An operator's gloved hand swings this lever to open or close a disconnector, from 58° above level to 82° below. It encloses a steel hexagon on the shaft, 25.4 mm across flats and 11.5 mm long, with a groove 3 mm wide round its middle, 24 mm in diameter. One flat faces the grip. The hexagon's outer face takes a retaining clip 18.5 mm across and must stay bare. The shaft axis is datum, 33 mm from the panel. The lever must stay within 195 mm of the axis, and fixed steel feet lie 9 mm inward of the hexagon's inner face. Switching takes about 15 N m, at no more than 150 N from the hand. The lever must also survive 250 N at its end. Live parts are close by. Annual quantity is 5,000.

Live parts nearby rule out a bare metal lever, so this is PBT-GF30, injection moulded round the steel hexagon.

The radius is 174 mm. With the hand at the middle of the grip, 138 mm out, 15 N m needs about 110 N.

The 36 mm hub leaves 3.3 mm of plastic outside the hexagon's corners. The neck is 20.5 mm wide and 13 mm thick. The grip widens to 29.5 mm and thickens to 17 mm, and still clears the feet by 5.5 mm.

Solid plastic this thick would sink and cool slowly. Neck and grip are therefore cored from the outer face, and shallow panels are sunk 2 mm into the inner one. Between them lies a 3.5 mm web with rims along the edges, where they resist bending best. At the hub, 250 N × 156 mm over about 700 mm³ is 56 MPa, under half the material's strength.

A bead follows the parting line. The neck also has two 10.5 mm holes.

CAD program (CadQuery, mm):

```python
"""Handle."""

from math import atan2, cos, degrees, radians, sin
import cadquery as cq

BOTH = (1, -1)
HANDLE_R = 174
HUB_D = 36
HUB_T = 13
RECESS_D = 19
RECESS_DEEP = 1.5
KEY_TURN = 30
INSERT_FLATS, INSERT_T, INSERT_GROOVE = 25.4, HUB_T - RECESS_DEEP, (24, 3)  # the hub is moulded into the groove
NECK_W, GRIP_FROM, GRIP_W, GRIP_T = 20.5, 102, 29.5, 17
GRIP_SLOPE = degrees(atan2((GRIP_T - HUB_T) / 2, HANDLE_R - GRIP_FROM))
NECK_PANEL, GRIP_PANEL, PANEL_DEEP = (18, 96), 99, 2  # sunk panels, from and to these radii
HANDLE_WEB, HANDLE_RIM, BEAD, BEAD_T = 3.5, 2.5, 0.8, 2.5
HANDLE_HOLES, HANDLE_HOLE, NECK_DENT, GRIP_DENT, DENT_DEEP = (32, 82), 10.5, 57, 139, 0.8


def outline(corners):
    """A flat shape from its rounded corners."""
    points = [c[:2] for c in corners]
    flat = cq.Sketch().polygon([*points, points[0]])
    for u, v, r in corners:
        if r:
            flat = flat.reset().vertices(cq.NearestToPointSelector((u, v, 0))).fillet(r)
    return flat.reset()


def make_hub_insert():
    groove_d, groove_w = INSERT_GROOVE
    corner_r = INSERT_FLATS / 2 / cos(radians(30))
    corners = [
        (corner_r * cos(radians(KEY_TURN + a)), corner_r * sin(radians(KEY_TURN + a)))
        for a in range(0, 360, 60)
    ]
    groove = (
        cq.Workplane(origin=(0, 0, INSERT_T / 2))
        .circle(INSERT_FLATS)
        .circle(groove_d / 2)
        .extrude(groove_w / 2, both=True)
    )
    return cq.Workplane().polyline(corners).close().extrude(INSERT_T).cut(groove)


def lever(grow, start=0, nose=0):
    """The outline of neck and grip from a radius outward, grown all round."""
    edge = [(start, -NECK_W / 2 - grow, nose), (GRIP_FROM, -NECK_W / 2 - grow, 100), (HANDLE_R - 3 + grow, -GRIP_W / 2 - grow, 4 + grow)]
    edge = edge[::2] if start else edge
    return outline([*edge, (HANDLE_R + grow, 0, 40), *[(u, -v, r) for u, v, r in edge[::-1]]])


def neck_panel(wall, radius, start=NECK_PANEL[0]):
    return (
        cq.Sketch()
        .rect(NECK_PANEL[1] - start, NECK_W - 2 * wall)
        .vertices()
        .fillet(radius)
        .reset()
        .moved(cq.Location(((start + NECK_PANEL[1]) / 2, 0, 0)))
    )


def grip_plane(depth):
    """Lies so deep under the sloping inner face of the grip."""
    return cq.Location((GRIP_FROM, 0, HUB_T / 2 - depth), (0, 1, 0), -GRIP_SLOPE)


def handle_hollows():
    # Neck and grip are cored to even walls from the outer face
    neck, floor = neck_panel(HANDLE_WEB, 1.5, INSERT_FLATS / 2 + HANDLE_RIM), PANEL_DEEP + HANDLE_WEB
    grip = [
        lever(-HANDLE_RIM - 0.15 * s, GRIP_PANEL + 0.15 * s, 1.5).moved(cq.Location((0, 0, s * GRIP_T / 2)))
        for s in BOTH
    ]
    above = cq.Workplane(cq.Plane(grip_plane(floor))).rect(2 * HANDLE_R, HANDLE_R).extrude(GRIP_T)
    grip_hollow = cq.Workplane().placeSketch(*grip).loft(ruled=True).cut(above)
    neck_hollow = cq.Workplane(origin=(0, 0, -HUB_T / 2)).placeSketch(neck).extrude(HUB_T - floor, taper=1)
    return neck_hollow, grip_hollow


def upright(sketch, floor, height):
    """A flat shape laid on a floor and extruded along Z, even if the floor slopes."""
    face = sketch.moved(floor).faces().val()
    return cq.Workplane(obj=cq.Solid.extrudeLinear(face, cq.Vector(0, 0, height)))


neck = neck_panel(HANDLE_RIM, 6)
grip = lever(-HANDLE_RIM, GRIP_PANEL, 6).moved(cq.Location((-GRIP_FROM, 0, 0)))
hub_insert = make_hub_insert().translate((0, 0, -HUB_T / 2))

# the grip thickens toward its end
slope = (
    cq.Workplane("XZ")
    .polyline([(0, HUB_T / 2), (GRIP_FROM, HUB_T / 2), (HANDLE_R, GRIP_T / 2), (0, GRIP_T)])
    .close()
    .extrude(GRIP_W, both=True)
)
hub = cq.Workplane().circle(HUB_D / 2).extrude(HUB_T / 2, taper=1)
# bead along the parting line
bead = (
    cq.Workplane()
    .placeSketch(lever(BEAD))
    .extrude(BEAD_T / 2)
    .union(cq.Workplane().circle(HUB_D / 2 + BEAD).extrude(BEAD_T / 2))
)
handle = (
    cq.Workplane()
    .placeSketch(lever(0), lever(-0.15).moved(cq.Location((0, 0, GRIP_T / 2))))
    .loft(ruled=True)
    .cut(slope)
    .union(hub)
    .union(bead)
    .mirror("XY", union=True)
)

for floor, panel, dent in ((cq.Location((0, 0, HUB_T / 2 - PANEL_DEEP)), neck, NECK_DENT),
                           (grip_plane(PANEL_DEEP), grip, GRIP_DENT - GRIP_FROM)):
    handle = handle.cut(upright(panel, floor, 2 * PANEL_DEEP))
    dent_circle = cq.Sketch().circle(HANDLE_HOLE / 2).moved(cq.Location((dent, 0, 0)))
    handle = handle.cut(upright(dent_circle, floor, -DENT_DEEP))

for hollow in (*handle_hollows(), hub_insert):
    handle = handle.cut(hollow)

holes = cq.Workplane().pushPoints([(r, 0) for r in HANDLE_HOLES]).circle(HANDLE_HOLE / 2).extrude(HUB_T, both=True)
recess = cq.Workplane().circle(RECESS_D / 2).extrude(HUB_T, both=True)

result = handle.cut(holes).cut(recess)
```
